Carrier inside a camera's barrel-shaped head, between its two shells. Datum: barrel's middle on the carrier's back face, x along the barrel, y up, z forward; mm.
- Held by the shells' screws at (-74, ±33) and (25, ±33), on spigots 4.6 across; it must be located without being forced.
- Two tilt bearing blocks on the back: M3 screws at (±10, ±19), pegs 3 across at (±10, ±9).
- Main board in front, 132 x 55, centred at x -8, its back at z 8, M3 screws at (-63, ±21.5) and (47, ±21.5). Air must pass behind it.
- M3 thread for a cable clip at (47, -12).
- A 50 N push on the head, up to 92 from the tilt axis, goes through it into the blocks.
- Barrel inside radius 42.8, its axis 4.8 behind the back face.
- 2,000 yearly; no tool cost.

Flat, full of holes and without a budget for tools: that is a laser-cut sheet, here 1.2 mm 5052, which folds without cracking.

The push gives up to 50 x 0.092 = 4.6 N m. Over the 38 mm between the block screws' rows that is 121 N a row, square to the sheet. Two flanges, 9 mm high, stiffen the long edges. They run from x -63 to 14, between the ears that reach out to the shell screws, and pass the board's edge with 1.7 mm of room. The relief corners at their ends are the most stressed spots and want a proof load.

A round hole of 4.8 at (25, -33) and a slot at (-74, -33) locate the sheet. The upper two holes are 5.6, so the shells' shrinkage can't strain it. Holes of 4.2, reamed, take clinched nuts and standoffs. Two large windows let air through behind the board.

The part in FreeCAD (millimetres):

```python
"""Chassis."""

import math

import FreeCAD as App
import Part
from FreeCAD import Vector

PEG_PLAY = 0.15
BLOCK_SCREW_Y, BLOCK_SCREW_Z, BLOCK_PEG_Y, BLOCK_PEG_D = 19, 10, 9, 3
SHELL_SCREWS = [(x, y) for x in (-74, 25) for y in (-33, 33)]
SHELL_SPIGOT_D = 4.6
SPIGOT_FIT, SPIGOT_FREE = SHELL_SPIGOT_D + 0.2, SHELL_SPIGOT_D + 1  # holes that locate on these spigots, and those that only pass them
CHASSIS_Z, CHASSIS_T, CHASSIS_H, CHASSIS_FLANGE, CHASSIS_FLANGE_X = 4.8, 1.2, 56, 9, (-63, 14)
CHASSIS_EAR = 12
CHASSIS_ROUND = 2
CLINCH_D = 4.2
CHASSIS_WINDOWS = {-39: (34, 28), 32: (22, 24)}  # air passes under the board; their middles and sizes
MAIN_X = -8
MAIN_HOLES = [(x, y) for x in (-55, 55) for y in (-21.5, 21.5)]
CHASSIS_X = (SHELL_SCREWS[0][0] - CHASSIS_EAR / 2, MAIN_X + MAIN_HOLES[-1][0] + 5)
HEAD_CLIP = (MAIN_X + MAIN_HOLES[-1][0], -12, CHASSIS_Z)
BLOCK_SCREWS = [(a * BLOCK_SCREW_Z, b * BLOCK_SCREW_Y) for a in (-1, 1) for b in (-1, 1)]
BLOCK_PEGS = [(a * BLOCK_SCREW_Z, b * BLOCK_PEG_Y) for a in (-1, 1) for b in (-1, 1)]
STANDOFFS = [(MAIN_X + x, y) for x, y in MAIN_HOLES]
CLINCH_NUTS = [*BLOCK_SCREWS, HEAD_CLIP[:2]]


def upright_edges(shape):
    return [e for e in shape.Edges if e.BoundBox.ZLength > CHASSIS_T / 2]


def slot(x, y, length, width):
    a, r = (length - width) / 2, width / 2
    p1, p2, p3, p4 = Vector(x - a, y - r, 0), Vector(x + a, y - r, 0), Vector(x + a, y + r, 0), Vector(x - a, y + r, 0)
    wire = Part.Wire([
        Part.LineSegment(p1, p2).toShape(),
        Part.Arc(p2, Vector(x + a + r, y, 0), p3).toShape(),
        Part.LineSegment(p3, p4).toShape(),
        Part.Arc(p4, Vector(x - a - r, y, 0), p1).toShape(),
    ])
    return Part.Face(wire).extrude(Vector(0, 0, CHASSIS_T))


def chassis_flat(flange=0, clinch_d=CLINCH_D):
    """The web with its four ears; flange is how far the two flanges reach beyond its edge."""
    edge, ear, relief = CHASSIS_H / 2, SHELL_SCREWS[1][1] + CHASSIS_EAR / 2 - 1, 1.5 * CHASSIS_T
    (x0, x1), (f0, f1), right = CHASSIS_X, CHASSIS_FLANGE_X, SHELL_SCREWS[2][0]
    half = [(x1, edge), (right + CHASSIS_EAR / 2, edge), (right + CHASSIS_EAR / 2, ear), (right - CHASSIS_EAR / 2, ear), (right - CHASSIS_EAR / 2, edge - relief),
            (f1, edge - relief), (f1, edge + flange), (f0, edge + flange), (f0, edge - relief), (x0 + CHASSIS_EAR, edge - relief), (x0 + CHASSIS_EAR, ear), (x0, ear),
            (x0, edge - 4), (x0 + CHASSIS_EAR, edge - 10)]
    points = [Vector(x, y, 0) for x, y in half + [(x, -y) for x, y in half[::-1]]]
    flat = Part.Face(Part.makePolygon(points + points[:1])).extrude(Vector(0, 0, CHASSIS_T))
    flat = flat.makeFillet(CHASSIS_ROUND, [e for e in upright_edges(flat) if not f0 - 0.1 < e.CenterOfMass.x < f1 + 0.1])
    cuts = []
    for x, (length, width) in CHASSIS_WINDOWS.items():
        window = Part.makeBox(length, width, CHASSIS_T, Vector(x - length / 2, -width / 2, 0))
        cuts.append(window.makeFillet(3 * CHASSIS_ROUND, upright_edges(window)))
    # a hole and a slot locate it on the front shell's lower spigots; the upper two have room all round
    cuts.append(slot(*SHELL_SCREWS[0], SPIGOT_FREE, SPIGOT_FIT))
    for d, places in ((SPIGOT_FIT, [SHELL_SCREWS[2]]), (SPIGOT_FREE, SHELL_SCREWS[1::2]), (clinch_d, CLINCH_NUTS + STANDOFFS), (BLOCK_PEG_D + PEG_PLAY, BLOCK_PEGS)):
        for x, y in places:
            cuts.append(Part.makeCylinder(d / 2, CHASSIS_T, Vector(x, y, 0)))
    return flat.cut(cuts)


def bend(r):
    """A quarter bend of radius r from the web's edge up into the flange."""
    x, y, z, s = CHASSIS_FLANGE_X[0], CHASSIS_H / 2, 2 * CHASSIS_T, r * math.sqrt(0.5)
    return Part.Arc(Vector(x, y, z - r), Vector(x, y + s, z - s), Vector(x, y + r, z)).toShape()


edge, t = CHASSIS_H / 2, CHASSIS_T
x = CHASSIS_FLANGE_X[0]
outer = bend(2 * t)
inner = bend(t)
side = Part.makePolygon([
    Vector(x, edge + 2 * t, 2 * t),
    Vector(x, edge + 2 * t, CHASSIS_FLANGE),
    Vector(x, edge + t, CHASSIS_FLANGE),
    Vector(x, edge + t, 2 * t),
])
root = Part.LineSegment(Vector(x, edge, t), Vector(x, edge, 0)).toShape()
profile = Part.Face(Part.Wire([outer, *side.Edges, inner, root]))
flange = profile.extrude(Vector(CHASSIS_FLANGE_X[1] - CHASSIS_FLANGE_X[0], 0, 0))
chassis = chassis_flat().multiFuse([flange, flange.mirror(Vector(0, 0, 0), Vector(0, 1, 0))]).removeSplitter()

result = chassis
Part.show(result)
```
